- Lower link of a chair robot's leg, between knee drive and wheel drive; 400 a year.
- Axes parallel, 325 mm apart. Datum: knee axis, x toward the wheel, z inward from the link's outer face.
- Knee drive: 116 mm spigot, 140 mm case on the inner side, seated at z 10.
- Wheel drive: 140 mm case on the outer side, seated at z 0; 117 mm spigot. Its 115.6 mm cap must pass through.
- Each drive: eight M6 on a 128 mm circle, the first 22.5° off the line between the axes.
- The upper link turns 2 mm outside z 0.
- A cover screws on with two M4 at (92, -16) and (233, 16), at z 20.
- Wheel load 1,000 N, acting 69 mm outside z 0. Turning on the spot adds about 300 N sideways at the floor, 150 mm below the wheel axis, reversing with every turn.
- Knee torque 370 N·m peak. Outdoors.

Reversing side load is what breaks this part, so stiffness across the plate and soft corners come first. I mill it from 7075-T6 and cut both bores in one set-up. The drives' axes follow their seats, so these must be parallel too: I finish the z 0 face first, and the link lies on it while the z 10 seat and the bores are cut. Then it is anodised, because bare 7075 pits outdoors and cracks start from the pits.

The drives ask for 10 mm eyes; between them the beam is 20 mm deep. If the beam simply stopped at the knee drive's case, the nearest screws would take all the side bending. Instead it forks round the case, 1 mm clear, with flanks at 20°, and four of the eight screws share it.

The beam is pocketed from the inner side to a 3 mm floor, with 5.5 mm side walls and crossed 4 mm ribs. At both ends, where 20 mm drops to 10, the step has a 4 mm root radius. A sharp foot would be worst at the knee end: that step, at x 78, lies 247 mm from the wheel axis and the other only 78 mm, so the side load has a longer lever there. Beside the knee drive's case 4 mm would touch, so the radius ends 1 mm short of it. From there on I cut the fork's foot with a cutter that has 0.5 mm corner radii, which the model leaves out. I estimate 130 MPa of alternating stress in the link, still to be tested. Bare and polished, 7075-T6 bears about 160 MPa for 500 million reversals; the anodised skin is brittle and lowers that, perhaps by all of the 30 MPa between. So the links to test are anodised ones.

The wheel bore is 117 mm, so the drive goes in and comes out with its cap on.

The model, in CadQuery:

```python
"""Shank."""

import math
import cadquery as cq

SHANK_L = 325
PITCH = {3: 0.5, 4: 0.7, 5: 0.8, 6: 1.0, 8: 1.25}
TAP_DRILL = {3: 2.5, 4: 3.3, 5: 4.2, 6: 5.0, 8: 6.8}
DRIVE_D = 140
SPIGOT_D = 116
REAR_SPIGOT_D = 117  # by which a wheel drive sits in the shank; larger than the cap, so that the drive goes in shut
MOUNT_R, MOUNT_N = 64, 8  # M6 circle of the case
SEAT_T = 10
EYE_R = 72
RIB = 4
POCKET_R = 5.5
ROOT_R = 4
SHANK_T, SHANK_HALF, SHANK_BLEND, SHANK_FLOOR = 20, 45, 40, 3
SHANK_BEAM, BEAM_HALF, BEAM_R, BEAM_WALL = (78, SHANK_L - 78), SHANK_HALF - 3, 6, 5.5
FORK_FLARE, FORK_TIP, FORK_GAP, FORK_D = 20, 40, 72, DRIVE_D + 2  # the beam forks round the knee's drive, so that four screws share its bending
SHANK_COVER_SCREWS = [(92, -16), (SHANK_L - 92, 16)]  # off the middle, where the leads from drive to drive run under the cover
SKIN_TAP = 10


def polar(r, angles):
    return [(r * math.cos(math.radians(a)), r * math.sin(math.radians(a))) for a in angles]


MOUNT_HOLES = polar(MOUNT_R, [(k + 0.5) * 360 / MOUNT_N for k in range(MOUNT_N)])


def drilled_depth(d, thread):
    return thread + 3 * PITCH[d]


def tapped(part, points, z, d, thread):
    """Blind threaded holes at the points, down from the height z."""
    top = cq.Workplane("XY", origin=(0, 0, z))
    return part.copyWorkplane(top).pushPoints(points).cboreHole(TAP_DRILL[d], d, thread, drilled_depth(d, thread))


def truss(bays, half, rib):
    """Triangular pockets between crossed ribs. half(x): the room on each side of the middle."""
    pockets = []
    for x0, x1 in zip(bays, bays[1:]):
        corners = [cq.Vector(x0, -half(x0)), cq.Vector(x1, -half(x1)), cq.Vector(x1, half(x1)), cq.Vector(x0, half(x0))]
        middle = cq.Vector(x0 + (x1 - x0) * half(x0) / (half(x0) + half(x1)), 0)
        pockets += [shrunk([a, b, middle], rib / 2) for a, b in zip(corners, corners[1:] + corners[:1])]
    return pockets


def shrunk(corners, by):
    """A triangle drawn in by half a rib."""
    a, b, c = corners
    sides = [(b - c).Length, (c - a).Length, (a - b).Length]
    centre = (a * sides[0] + b * sides[1] + c * sides[2]) * (1 / sum(sides))
    inradius = (b - a).cross(c - a).Length / sum(sides)
    points = [centre + (p - centre) * (1 - by / inradius) for p in corners]
    return [(p.x, p.y) for p in points]


def step_foot(z, x):
    """Selects the edges at the height z whose middles lie at x, in the middle of the beam."""
    return cq.selectors.BoxSelector((x - 0.1, -1, z - 0.1), (x + 0.1, 1, z + 0.1))


FORK_SHOULDERS = polar(EYE_R, (90 - FORK_FLARE, FORK_FLARE - 90))  # where the fork's flanks touch the knee's eye
FORK_ROOT = FORK_SHOULDERS[0][0] + (FORK_SHOULDERS[0][1] - BEAM_HALF) / math.tan(math.radians(FORK_FLARE))


def make_shank():
    x0, x1 = SHANK_BEAM
    upper, lower = FORK_SHOULDERS

    # the plate: an eye at each end, the knee's with flanks that run into the straight sides
    flank_x = FORK_ROOT - (SHANK_HALF - BEAM_HALF) / math.tan(math.radians(FORK_FLARE))
    neck_x = SHANK_L - math.sqrt(EYE_R**2 - SHANK_HALF**2)
    plate = (
        cq.Workplane("XY")
        .moveTo(*upper)
        .lineTo(flank_x, SHANK_HALF)
        .lineTo(neck_x, SHANK_HALF)
        .threePointArc((SHANK_L + EYE_R, 0), (neck_x, -SHANK_HALF))
        .lineTo(flank_x, -SHANK_HALF)
        .lineTo(*lower)
        .threePointArc((-EYE_R, 0), upper)
        .close()
        .extrude(SEAT_T)
        .edges("|Z")
        .filter(lambda e: abs(abs(e.Center().y) - SHANK_HALF) < 0.01)
        .fillet(SHANK_BLEND)
    )

    # the beam and its fork
    beam = (
        cq.Workplane("XY")
        .polyline([upper, lower, (FORK_ROOT, -BEAM_HALF), (x1, -BEAM_HALF), (x1, BEAM_HALF), (FORK_ROOT, BEAM_HALF)])
        .close()
        .extrude(SHANK_T)
        .edges("|Z")
        .filter(lambda e: abs(e.Center().x - FORK_ROOT) < 0.01)
        .fillet(SHANK_BLEND)
        .cut(cq.Workplane("XY").rect(2 * FORK_TIP, 2 * EYE_R).extrude(SHANK_T))
        .cut(cq.Workplane("XY").rect(2 * x0, FORK_GAP).extrude(SHANK_T).edges("|Z").fillet(BEAM_R))
    )

    part = plate.union(beam)
    part = part.edges(step_foot(SEAT_T, x0) + step_foot(SEAT_T, x1)).fillet(ROOT_R)

    # room for the knee drive's case, cut last so that it ends the root radius; the cutter's 0.5 corner radius is not drawn
    part = part.cut(cq.Workplane("XY", origin=(0, 0, SEAT_T)).circle(FORK_D / 2).extrude(SHANK_T - SEAT_T))

    bays = (x0 + 20, SHANK_L / 2, x1 - 20)
    for triangle in truss(bays, lambda x: BEAM_HALF - BEAM_WALL + RIB / 2, RIB):
        part = part.cut(
            cq.Workplane("XY", origin=(0, 0, SHANK_FLOOR))
            .polyline(triangle)
            .close()
            .extrude(SHANK_T - SHANK_FLOOR)
            .edges("|Z")
            .fillet(POCKET_R)
        )

    for x, bore in ((0, SPIGOT_D), (SHANK_L, REAR_SPIGOT_D)):
        eye = cq.Workplane("XY", origin=(x, 0, 0))
        part = part.cut(eye.circle(bore / 2).extrude(SHANK_T))
        part = part.cut(cq.Workplane("XY", origin=(x, 0, 0)).pushPoints(MOUNT_HOLES).circle(6 / 2).extrude(SHANK_T))

    return tapped(part, SHANK_COVER_SCREWS, SHANK_T, 4, SKIN_TAP)


result = make_shank()
```
